- Spreads the push of a care bed's knee motor to the two beams of the thigh section.
- The beams are 20 x 40 mm, with 440 mm between their inner faces. This part's axis meets them at mid-height.
- At mid-length two lever plates, 27 mm apart, fit round it. They carry the motor's pin 140 mm below the axis and 55 mm towards the section's hinge.
- Above, the deck's slats rest on the beams, so nothing here may stand higher than the beams.
- The motor pushes with up to 6 kN, at up to 150 mm from the axis.
- One a bed, 300 a year, in a dry room.

The tube is twisted and bent at once, and a closed square section handles both. Its flat sides also suit the levers and the beams. At 40 mm it is as high as the beams, so it can be welded to them over its full height without touching the slats.

At 6 kN the torque is 900 Nm, half of it to each side. With a 2 mm wall that makes 450,000 / (2 x 38² x 2) = 78 MPa of shear. Bending over the 440 mm span adds about 190 MPa, some 230 MPa combined. S235 would have nothing left, so I use S355.

It is sawn to 440 mm. The beams close both ends, so a 4 mm hole in the lower wall, 60 mm from one end, vents it during welding.

CAD program (CadQuery, mm):

```python
"""Thigh torque tube."""

import cadquery as cq

BEAM = (20, 40, 2)
THIGH_TORQUE = (40, 40, 2)
VENT = 4
THIGH_X = 230


def tube(section, start, end, below=()):
    """Rectangular tube; holes below go through one wall only; each is (x, diameter)."""
    wide, high, wall = section
    profile = cq.Workplane("YZ", origin=(start, 0, 0))
    stock = profile.rect(wide, high).extrude(end - start).edges("|X").fillet(2 * wall)
    bore = (
        profile.rect(wide - 2 * wall, high - 2 * wall)
        .extrude(end - start)
        .edges("|X")
        .fillet(wall)
    )
    stock = stock.cut(bore)
    for x, d in below:
        stock = stock.cut(cq.Workplane("XY", origin=(x, 0, 0)).circle(d / 2).extrude(-high))
    return stock


section = THIGH_TORQUE
half = THIGH_X - BEAM[0] / 2

result = tube(section, -half, half, below=[(half - 60, VENT)])
```
